We need the top half of a whale-shaped treat toy, including the room for 100 g of dry treats (0.5 g/ml). Heights are from the ground, on the plunger's axis.

The lower shell meets it at 26, outline 197 × 210 mm, with a 1.6 mm tongue set 1.35 mm in. Screws of 2.9 × 13 come up at x and y = ±45 through seats whose tops are at 30.2, each at the bottom of a 7.4 mm socket, 2 mm deep.

A sprung plunger throws the treats. Its 8.3 mm rod rises through the food floor, its 19.5 mm buffer must stop at 51.4, and its 34.1 mm cap has its top edge at 65.9 and drops up to 9.6 mm. Under the food floor its arms reach 21.6 mm from the axis, with their tops at 47.3 at rest. Air must pass during the throw. Crumbs must stay out of the case.

The lid has a 138 mm brim, 2 mm thick, seated at 86; it locks by a 20° turn, clockwise from above. Four 16° notches in the brim, centred at 42°, 102°, 222° and 282° from +x when locked, let it down, and two sprung nubs, 1 mm proud of the brim and at 4° and 184° from +x when locked, click at both ends of the turn. A hand may press it with 250 N. Each wheel has an 8 mm stub at height 24, x = 74.5 to 81.5, which may take part of that load. Food contact, wet wiping. 30,000 a year.

The bowl, its well and the outer skin are one ABS moulding, so no joint lies in the food. The top walls are 2 mm.

A 34° cone, 118 mm across at its brim, feeds the cap; with the straight rim above it, it holds about 200 ml. The well is 34.7 mm across at its foot, which leaves the cap about 0.4 to 0.5 mm. Crumbs that pass drop into a trough round a raised turret. The turret guides the rod and has four vents; the buffer lands beneath them and shuts them.

Four posts run from the lid's ledge down to the screws and are ribbed to the well. Over each wheel stub a rib stands 0.5 mm clear, and takes load only when the axle bends.

Four tabs hold the lid. The ledge is open under each, so the mould's core forms their undersides without slides. With the lid off, these four openings, each about 15 × 4 mm, would let crumbs spilled on the ledge into the case. So an ABS plate, 20 × 8 mm and 1 mm thick, is glued over each on the ledge's underside, where it has about 1.5 mm or more to hold on all round. The bead is unbroken, of a glue fit for food contact. Under each tab this leaves a pocket 2 mm deep, which is cleaned with a damp brush.

The part in CadQuery (millimetres):

```python
"""Upper shell."""

import math
import cadquery as cq

SEAM_Z = 26
COLLAR_Z = 90  # top of the upper shell's outer skin
WALL = 2.5  # lower shell and seam
TOP_WALL = 2  # upper shell, bowl and lid
RIB_DRAFT = 0.6
LEAD_IN = 0.4
ROOT_R = 0.8  # inside corners of the mouldings
FLOOR_R = 78
BODY_R = 84
COLLAR_R = 70.5
STATIONS = {  # round the right half: bearing from the nose, radius of the flat floor, x and y of the seam
    "nose": [(0, FLOOR_R, 0, -100.3), (7, FLOOR_R, 12, -98.8), (15.5, FLOOR_R, 25.5, -93.3), (26, FLOOR_R, 40, -82.7),
             (36, FLOOR_R, 51.5, -70.6), (48.5, FLOOR_R, 63.5, -55.7), (60.5, FLOOR_R, 73.2, -40.8)],
    "flipper": [(69, FLOOR_R, 79.2, -30), (76.5, FLOOR_R, 85.3, -21), (86, FLOOR_R, 93, -7.4), (93, FLOOR_R, 97.2, 4),
                (98.5, FLOOR_R, 98.3, 13.5), (103.5, FLOOR_R, 95.8, 22.8), (108.5, FLOOR_R, 88.4, 29.5),
                (114, FLOOR_R, 80, 34.8), (120.5, FLOOR_R, 72.8, 42.3), (133.5, FLOOR_R, 61, 57.5)],
    "tail": [(147, FLOOR_R, 47, 69.5), (156, FLOOR_R, 38.6, 75.8), (161, 78.8, 36.5, 82), (164.2, 81.6, 38.2, 90.6),
             (166.3, 85, 38.9, 98), (168.5, 87.2, 35.4, 105.3), (170.6, 88, 29, 108.6), (172.6, 88, 22, 109.6),
             (175.2, 87.6, 13.2, 107.7), (178, 87.4, 5.6, 102.8), (180, 87.3, 0, 100.2)],
}
BACK = [  # seam to collar: z, radius of the plain side, ridge of the back, share of nose, flipper and tail
    (SEAM_Z, BODY_R, 0, 1, 1, 1), (31, 83.75, 0, 1, 0.995, 0.985), (38, 83.1, 3, 0.97, 0.5, 0.68),
    (44, 82.4, 12, 0.92, 0.04, 0.1), (59, 81, 5, 0.78, 0, 0), (78, 78, 1, 0.48, 0, 0),
    (89.5, 74.5, 0, 0.12, 0, 0), (COLLAR_Z, COLLAR_R, 0, 0, 0, 0)]
BACK_WALLS = [WALL, WALL, 2.3, 2.2, TOP_WALL, TOP_WALL, TOP_WALL, TOP_WALL]
RIDGE_FROM = 150  # bearing at which the back starts to run out into the tail
TONGUE_H, TONGUE_INSET, TONGUE_PLAY = 1.6, 1.35, 0.2  # lip joint
PILOT_D = 2.3
SCREW_PITCH = 90
SCREW_SEAT_Z = 28
SEAT_T = 2.2  # plastic under each screw head
POST_D, POST_PILOT_L, POST_CORE_D = 7, 12, 4.8  # posts of the upper shell
POST_Z = SCREW_SEAT_Z + SEAT_T
RIB_T = 1.5
WHEEL_D = 48
TYRE_W = 29
AXLE_Z = WHEEL_D / 2
HUB_D = 8
STUB_STOP_X, STUB_STOP_T, STUB_GAP = 76.2, 1.6, 0.5  # the rib that takes a heavy load off the axle
THROAT_Z, THROAT_R, BOWL_SLOPE, BOWL_R, LIP_Z, LIP_T = 66.5, 0.8, 34, 59, 100, 1.7
LEDGE_Z, RECESS_R, RECESS_T = 86, 69.3, 1.9
LID_R = 64
BRIM_R = 69
LID_LEAD_IN = 0.8  # on brim, notches and nubs, and on the recess, tabs and pockets that they meet
TAB_ANGLES, TAB_HALF, TAB_R, TAB_GAP, LID_TURN = (60, 120, 240, 300), 6, 66, 0.35, 20  # twist lock
COVER_R, COVER_L, COVER_W, COVER_T = 67.4, 20, 8, 1  # plates that shut the openings under the tabs
NOTCH_PLAY = 2
LID_ENTRY = LID_TURN - NOTCH_PLAY  # the turn at which the notches lie squarely over the tabs
FINGER_ANGLES = (0, 180)
NUB_ANGLE, NUB_OUT, NUB_W, NUB_FLANK, NUB_PLAY = 4, 1, 1.2, 45, 0.25  # the two click over at about 1 N m
PIVOT_Z = AXLE_Z + 20.5  # the level on the plunger, at rest, from which its own heights are taken
HEEL_RISE = 2.8
TRAVEL = 9.6  # the plunger's full drop
FLANGE_T = 1.6
FLANGE_TOP = HEEL_RISE + FLANGE_T
ROD_D = 8.3
BUFFER_T = 2.5
DISC_T = 1.5
DISH = 0.9
DISC_Z = THROAT_Z - 0.6 - DISH - DISC_T  # its underside; at rest its edge lies just below the throat
WELL_D, GUIDE_D, GUIDE_LEAD_IN = 34.7, ROD_D + 0.25, 0.7
ARM_GAP = 1.2  # over the plunger's arms, so that the buffer alone ends a pop
WELL_Z = PIVOT_Z + HEEL_RISE + ARM_GAP + TOP_WALL  # floor of the crumb trough
BUFFER_SEAT_Z = PIVOT_Z + FLANGE_TOP + BUFFER_T
TURRET_Z = DISC_Z - TRAVEL - 0.3
TURRET_R, TURRET_ROOM_R = (13, 11.4), (11.6, 10.3)  # outside and inside, each at its foot and its top
VENT_R, VENT_HALF = (5.9, 8.4), 36
CASE_SCREWS = [(sx * SCREW_PITCH / 2, sy * SCREW_PITCH / 2) for sy in (-1, 1) for sx in (-1, 1)]
ROWS = [(kind, *row) for kind, rows in enumerate(STATIONS.values()) for row in rows]
BEARINGS = [row[1] for row in ROWS]
UP = cq.Vector(0, 0, 1)
Z_AXIS = (0, 0, 0), (0, 0, 1)


def tan(degrees):
    return math.tan(math.radians(degrees))


def polar(radius, degrees):
    return cq.Vector(radius * math.cos(math.radians(degrees)), radius * math.sin(math.radians(degrees)))


def level(z):
    return cq.Workplane("XY", origin=(0, 0, z))


def sector(inner, outer, start, end):
    """A piece of a ring about z, between two angles."""
    middle = (start + end) / 2
    return cq.Wire.assembleEdges([
        cq.Edge.makeLine(polar(inner, start), polar(outer, start)),
        cq.Edge.makeThreePointArc(polar(outer, start), polar(outer, middle), polar(outer, end)),
        cq.Edge.makeLine(polar(outer, end), polar(inner, end)),
        cq.Edge.makeThreePointArc(polar(inner, end), polar(inner, middle), polar(inner, start))])


def turned(points, *fillets):
    """A solid of revolution about z; each fillet is a radius and the corner of the section that it rounds."""
    section = cq.Sketch().polygon([*points, points[0]])
    for radius, corner in fillets:
        section = section.reset().vertices(cq.NearestToPointSelector(corner)).fillet(radius)
    return cq.Workplane("XZ").placeSketch(section.reset()).revolve(360, (0, 0, 0), (0, 1, 0))


def lead_in(d, z, size=LEAD_IN):
    """The cone that chamfers a hole of diameter d whose mouth is at z and which runs up."""
    return cq.Solid.makeCone(d / 2 + size, d / 2 - size, 2 * size, cq.Vector(0, 0, z), UP)


def stack(*plans):
    """A solid with straight flanks through plans, each given as a height and a wire."""
    return cq.Solid.makeLoft([plan.translate(UP * z) for z, plan in plans], True)


def fair(cage, t):
    """The point at t, 0 to 1, of the fair curve (a cubic B-spline) that a row of control points holds."""
    spans = len(cage) - 3
    knots = [0] * 3 + [k / spans for k in range(spans + 1)] + [1] * 3
    first = min(int(t * spans), spans - 1)
    points = cage[first:first + 4]
    for step in (1, 2, 3):
        lows, highs = knots[first + step:first + 4], knots[first + 4:]
        points = [a + (b - a) * ((t - low) / (high - low)) for a, b, low, high in zip(points, points[1:], lows, highs)]
    return points[0]


def headings(points):
    """The way in which a waterline runs at each station."""
    ways = [cq.Vector(points[1].x / BEARINGS[1], 0, 0)]
    for k in range(1, len(points) - 1):
        a, b = BEARINGS[k] - BEARINGS[k - 1], BEARINGS[k + 1] - BEARINGS[k]
        ways.append(((points[k] - points[k - 1]) * (b / a) + (points[k + 1] - points[k]) * (a / b)) * (1 / (a + b)))
    return ways + [cq.Vector(-points[-2].x / (BEARINGS[-1] - BEARINGS[-2]), 0, 0)]


def waterline(points):
    """The closed line through the stations of the right half and their mirror images."""
    ways = headings(points)
    right = cq.Edge.makeSpline(points, tangents=[ways[0], ways[-1]], parameters=BEARINGS, scale=False)
    return cq.Wire.assembleEdges([right, right.mirror("YZ")])


def seam(inset, z):
    points = [cq.Vector(x, y, z) for *_, x, y in ROWS]
    return [p - way.cross(UP).normalized() * inset for p, way in zip(points, headings(points))]


def set_in(levels, walls):
    """The levels between the first and the last, each moved inward by its wall."""
    inner = []
    for below, here, above, wall in zip(levels, levels[1:], levels[2:], walls[1:]):
        normals = [(way.cross(p - a).normalized(), way.cross(b - p).normalized())
                   for a, p, b, way in zip(below, here, above, headings(here))]
        inner.append([p - (m + n) * (wall / (1 + m.dot(n))) for p, (m, n) in zip(here, normals)])
    return inner


def skin(levels):
    count = 6 * (len(levels) - 3)
    return cq.Solid.makeLoft([waterline([fair(cage, k / count) for cage in zip(*levels)]) for k in range(count + 1)])


def back(share=0):
    """The body above the seam; with a share of the wall (1: all of it), the room inside."""
    levels = [[] for _ in BACK]
    for kind, bearing, _, x, y in ROWS:
        crest = math.sin(math.pi / 2 * max(bearing - RIDGE_FROM, 0) / (180 - RIDGE_FROM)) ** 2
        fin = cq.Vector(x, y) - polar(BODY_R, bearing - 90)
        for points, (z, radius, ridge, *shares) in zip(levels, BACK):
            points.append(polar(radius + ridge * crest, bearing - 90) + fin * shares[kind] + UP * z)
    if share:
        walls = [share * wall for wall in BACK_WALLS]
        levels = [seam(walls[0] - 0.2, SEAM_Z - WALL), *set_in(levels, walls), [p - UP * walls[-1] for p in levels[-1]]]
    return skin(levels)


def lip_joint(*steps):
    """A plug that follows the seam: each step is an inset and a height above the seam."""
    return cq.Solid.makeLoft([waterline(seam(inset, SEAM_Z + rise)) for inset, rise in steps], True)


def hopper(wall, reach):
    """Turret, well, bowl and ledge as one filled body, its underside lying a wall below their upper face, out to reach."""
    well_r = WELL_D / 2 + wall
    turret = [(0, BUFFER_SEAT_Z), (TURRET_ROOM_R[1], BUFFER_SEAT_Z), (TURRET_ROOM_R[0], WELL_Z - wall)]
    throat = (well_r + (THROAT_Z - WELL_Z) * tan(RIB_DRAFT), THROAT_Z - wall * tan(45 - BOWL_SLOPE / 2))
    brink = (BOWL_R - 0.1, throat[1] + (BOWL_R - throat[0]) * tan(BOWL_SLOPE))
    ledge = [(BOWL_R, LEDGE_Z - wall), (reach, LEDGE_Z - wall), (reach + 0.1, COLLAR_Z - 1), (RECESS_R - 1, COLLAR_Z - 1)]
    return turned([*turret, (well_r, WELL_Z - wall), throat, brink, *ledge, (RECESS_R - 1, LIP_Z), (0, LIP_Z)], (0.5, brink))


def tab(angle):
    """A tab of the twist lock, chamfered along its top edges."""
    lead = math.degrees(LID_LEAD_IN / TAB_R)
    root = RECESS_R + LID_LEAD_IN + 0.3
    plan = sector(TAB_R, root, angle - TAB_HALF, angle + TAB_HALF)
    top = sector(TAB_R + LID_LEAD_IN, root, angle - TAB_HALF + lead, angle + TAB_HALF - lead)
    return stack((LEDGE_Z + TOP_WALL + TAB_GAP, plan), (COLLAR_Z - LID_LEAD_IN, plan), (COLLAR_Z, top))


def tab_window(angle):
    """The opening in the ledge through which the underside of a tab is formed."""
    return stack((LEDGE_Z - TOP_WALL - 0.1, sector(TAB_R - 0.6, RECESS_R + 0.4, angle - TAB_HALF - 0.5, angle + TAB_HALF + 0.5)),
                 (LEDGE_Z + TOP_WALL + TAB_GAP, sector(TAB_R - 0.3, RECESS_R + 0.3, angle - TAB_HALF - 0.2, angle + TAB_HALF + 0.2)))


def stub_stops():
    """A rib over the stub of each wheel. It stands clear, until a heavy load on that side bends the axle a little."""
    foot, top = AXLE_Z + HUB_D / 2 + STUB_GAP, LEDGE_Z - 2 * TOP_WALL
    growth = (top - foot) * tan(RIB_DRAFT)
    ribs = (
        level(top)
        .rarray(2 * STUB_STOP_X + TYRE_W, 1, 2, 1)
        .rect(TYRE_W + 2 * growth, STUB_STOP_T + 2 * growth)
        .extrude(foot - top, taper=RIB_DRAFT)
    )
    return cq.Workplane(obj=back(0.5)).intersect(ribs)


def nub(play, spread=0):
    """The plan of a detent's nub on the +x side of the brim; with play, that of its seat, wider by spread each way."""
    crest, root = BRIM_R + NUB_OUT + play, BRIM_R - 0.3
    half = NUB_W / 2 + play / 2 + spread
    flare = half + (crest - root) / tan(NUB_FLANK)
    return [cq.Vector(x, y) for x, y in ((root, -flare), (crest, -half), (crest, half), (root, flare))]


def nub_pocket():
    """The wide, flared seat into which a nub drops as the lid is laid on."""
    spread = BRIM_R * tan(NOTCH_PLAY)
    plans = [(LEDGE_Z, nub(NUB_PLAY, spread)), (COLLAR_Z - LID_LEAD_IN, nub(NUB_PLAY + 0.05, spread)),
             (COLLAR_Z + 0.1, nub(NUB_PLAY + LID_LEAD_IN, spread))]
    return stack(*[(z, cq.Wire.makePolygon(plan, close=True)) for z, plan in plans])


turret_top, trough = (TURRET_R[1], TURRET_Z), [(TURRET_R[0], WELL_Z), (WELL_D / 2, WELL_Z)]
throat = (WELL_D / 2 + (THROAT_Z - WELL_Z) * tan(RIB_DRAFT), THROAT_Z)
brink = (BOWL_R, THROAT_Z + (BOWL_R - throat[0]) * tan(BOWL_SLOPE))
lip_top = [(BOWL_R + 0.2, LIP_Z), (BOWL_R + LIP_T - 0.2, LIP_Z)]
mouth_r = RECESS_R + LID_LEAD_IN + 0.2
recess = [(RECESS_R, LEDGE_Z), (RECESS_R + 0.05, COLLAR_Z - LID_LEAD_IN), (mouth_r, COLLAR_Z + 0.15), (mouth_r, LIP_Z + 1)]
post_top, rib_top = LEDGE_Z - TOP_WALL / 2, brink[1] - TOP_WALL / 2
rebate = TONGUE_INSET - TONGUE_PLAY
shell = (
    cq.Workplane(obj=back())
    .cut(back(1))
    .union(stub_stops())
    .cut(lip_joint((rebate, 0), (rebate + 0.2, TONGUE_H + TONGUE_PLAY)))
    .cut(level(LEDGE_Z).circle(LID_R).extrude(LIP_Z - LEDGE_Z))
    .union(hopper(TOP_WALL, RECESS_R + RECESS_T))
)

# Posts for the case screws, and a rib from each to the well
shell = shell.union(
    level(post_top)
    .pushPoints(CASE_SCREWS)
    .circle(POST_D / 2 + (post_top - POST_Z) * tan(RIB_DRAFT))
    .extrude(POST_Z - post_top, taper=RIB_DRAFT)
)
post_r = math.hypot(*CASE_SCREWS[0])
shell = shell.union(
    level(rib_top)
    .polarArray((post_r + WELL_D / 2) / 2, 45, 360, 4)
    .rect(post_r - WELL_D / 2, RIB_T + 0.2)
    .extrude(THROAT_Z - 6 - rib_top, taper=RIB_DRAFT)
)

# Turret and crumb trough, well, bowl and the lid's recess
shell = shell.cut(turned(
    [(0, TURRET_Z), turret_top, *trough, throat, brink, *lip_top, (BOWL_R + LIP_T, LEDGE_Z), *recess, (0, LIP_Z + 1)],
    *[(ROOT_R, corner) for corner in (turret_top, *trough)],
    (THROAT_R, throat),
    (TOP_WALL, brink),
    *[(0.6, corner) for corner in lip_top],
))

# Each post is cored from above, under the lid's brim, down to its pilot hole
shell = shell.cut(
    level(LEDGE_Z)
    .pushPoints(CASE_SCREWS)
    .circle(POST_CORE_D / 2)
    .extrude(POST_Z + POST_PILOT_L - LEDGE_Z, taper=RIB_DRAFT)
)
shell = shell.cut(
    level(POST_Z)
    .pushPoints(CASE_SCREWS)
    .circle(PILOT_D / 2)
    .extrude(POST_PILOT_L, taper=RIB_DRAFT)
)
for x, y in CASE_SCREWS:
    shell = shell.cut(lead_in(PILOT_D, POST_Z).translate(cq.Vector(x, y, 0)))

# In the turret's top, under the cap: the rod's guide, and the vents through which the well breathes during a pop.
# At rest the buffer lies against them from below and shuts the well.
vent = (
    cq.Workplane(obj=cq.Solid.extrudeLinear(sector(*VENT_R, -VENT_HALF, VENT_HALF), [], UP * (TURRET_Z - BUFFER_SEAT_Z)))
    .edges("|Z")
    .fillet(ROOT_R)
    .translate((0, 0, BUFFER_SEAT_Z))
)
for angle in range(45, 360, 90):
    shell = shell.cut(vent.rotate(*Z_AXIS, angle))
shell = shell.cut(level(BUFFER_SEAT_Z).circle(GUIDE_D / 2).extrude(TURRET_Z - BUFFER_SEAT_Z))
shell = shell.cut(lead_in(GUIDE_D, BUFFER_SEAT_Z, GUIDE_LEAD_IN))

# Twist lock: four tabs, and for each detent of the lid a pocket where it goes in and a seat where it is locked
for angle in TAB_ANGLES:
    shell = shell.union(cq.Workplane(obj=tab(angle)))
for angle in TAB_ANGLES:
    shell = shell.cut(tab_window(angle))
pocket = cq.Workplane(obj=nub_pocket())
seat = level(COLLAR_Z).polyline(nub(NUB_PLAY)).close().extrude(LEDGE_Z - COLLAR_Z, taper=RIB_DRAFT)
for angle in FINGER_ANGLES:
    shell = shell.cut(pocket.rotate(*Z_AXIS, angle + NUB_ANGLE + LID_ENTRY))
    shell = shell.cut(seat.rotate(*Z_AXIS, angle + NUB_ANGLE))

# Not moulded: an ABS plate is glued over each tab's opening, on the underside of the ledge, and keeps crumbs out of the case
cover = level(LEDGE_Z - TOP_WALL).center(COVER_R, 0).rect(COVER_W, COVER_L).extrude(-COVER_T)
for angle in TAB_ANGLES:
    shell = shell.union(cover.rotate(*Z_AXIS, angle))

result = shell
```
